- Holds down the battery of a self-driving indoor robot. Two are used per robot, 75 mm before and behind the battery's middle; 400 a year.
- Battery: 176 mm wide, 108 mm high, 8.2 kg. It stands on a flat tray, whose top is height 0.
- The battery is changed by sliding it out lengthwise while the strap stays in place. A soft pad 3 mm thick lies between strap and battery and must stay lightly pressed.
- M4 threads under the tray at 102 mm to each side of the middle.
- Neighbours: drive units begin 121 mm from the middle; cables cross 118 mm up; power and motor cables up to 7 mm thick run lengthwise on both sides of the battery, centred 95 mm from the middle.
- Load: jolts of twice gravity lift the battery with 160 N, so 80 N on each strap.

The battery has to slide beneath a strap that never comes off, so the strap is a fixed bridge, not a belt. I laser-cut it from 2 mm steel and bend it to a hat, which needs no tool of its own.

Inside it is 177 mm wide, which leaves the battery 0.5 mm on each side. It is 110 mm high, so the 3 mm pad sits in a 2 mm gap and is squeezed by 1 mm.

The band is 24 mm wide. Taken as a freely supported beam, its top sees 80 × 177 / 8 = 1,770 N mm. With a section modulus of 24 × 2² / 6 = 16 mm³ that is 111 MPa, which mild steel bears.

The feet turn outward and end 112.5 mm from the middle, 8.5 mm short of the drive units. Their 4.5 mm holes lie far enough from the bend for a screw head to sit flat. The top is at 112 mm, below the cables that cross.

The legs' outer faces are 90.5 mm from the middle, so the thickest cable beside them passes only 95 − 3.5 − 90.5 = 1 mm off. On edges as sharp as the laser leaves them, a cable that shakes against the strap could chafe through. So all cut edges are broken by 0.3 mm, on the flat blank before it is bent. That takes less than 1% off the band's section modulus.

The model, in FreeCAD:

```python
"""Battery strap."""

import math

import FreeCAD as App
import Part
from FreeCAD import Vector

CLEAR = {3: 3.4, 4: 4.5, 5: 5.5, 6: 6.6}
BATTERY = (176, 244, 108)
TRAY_T = 2
TRAY_PLAY = 0.5
STRAP_W = 24
STRAP_FOOT = 24
STRAP_SCREW_X = 102
EDGE_BREAK = 0.3  # on all cut edges, since cables pass 1 mm from the legs


def bent(t, *path, r=None):
    """The section of a sheet t thick that lies to the left of a path, bent at an inside radius r (t if left out)."""
    r = r or t
    near = [Vector(px, 0, pz) for px, pz in path]
    steps = [(b - a).normalize() for a, b in zip(near, near[1:])]
    lefts = [Vector(-d.z, 0, d.x) for d in steps]
    far = [p + (u + v) * (t / (1 + u.dot(v))) for p, u, v in zip(near, lefts[:1] + lefts, lefts + lefts[-1:])]

    near_radii = [0] * len(near)
    far_radii = [0] * len(near)
    for k in range(1, len(near) - 1):
        inner, outer = (far_radii, near_radii) if lefts[k - 1].dot(steps[k]) > 0 else (near_radii, far_radii)
        inner[k] = r
        outer[k] = r + t

    points = near + far[::-1]
    radii = near_radii + far_radii[::-1]
    edges = []
    last = points[-1]
    for k, (p, radius) in enumerate(zip(points, radii)):
        if radius == 0:
            edges.append(Part.LineSegment(last, p).toShape())
            last = p
            continue
        back = (points[k - 1] - p).normalize()
        ahead = (points[k + 1] - p).normalize()
        half = back.getAngle(ahead) / 2
        start = p + back * (radius / math.tan(half))
        end = p + ahead * (radius / math.tan(half))
        middle = p + (back + ahead).normalize() * (radius / math.sin(half) - radius)
        edges.append(Part.LineSegment(last, start).toShape())
        edges.append(Part.Arc(start, middle, end).toShape())
        last = end
    return Part.Face(Part.Wire(edges))


x, high = BATTERY[0] / 2 + TRAY_PLAY, BATTERY[2] + 2
section = bent(TRAY_T, (-x - STRAP_FOOT, 0), (-x, 0), (-x, high), (x, high), (x, 0), (x + STRAP_FOOT, 0))
strap = section.translated(Vector(0, -STRAP_W / 2, 0)).extrude(Vector(0, STRAP_W, 0))
for screw_x in (STRAP_SCREW_X, -STRAP_SCREW_X):
    strap = strap.cut(Part.makeCylinder(CLEAR[4] / 2, TRAY_T + 2, Vector(screw_x, 0, -1)))
strap = strap.Solids[0]

# The holes, the long sides and the feet's ends, but not the lines of the bends
cut = [
    e for e in strap.Edges
    if len(e.Vertexes) == 1
    or abs(e.CenterOfMass.y) > STRAP_W / 2 - 0.1
    or abs(e.CenterOfMass.x) > x + STRAP_FOOT - 0.1
]
strap = strap.makeChamfer(EDGE_BREAK, cut)

result = strap
Part.show(result)
```
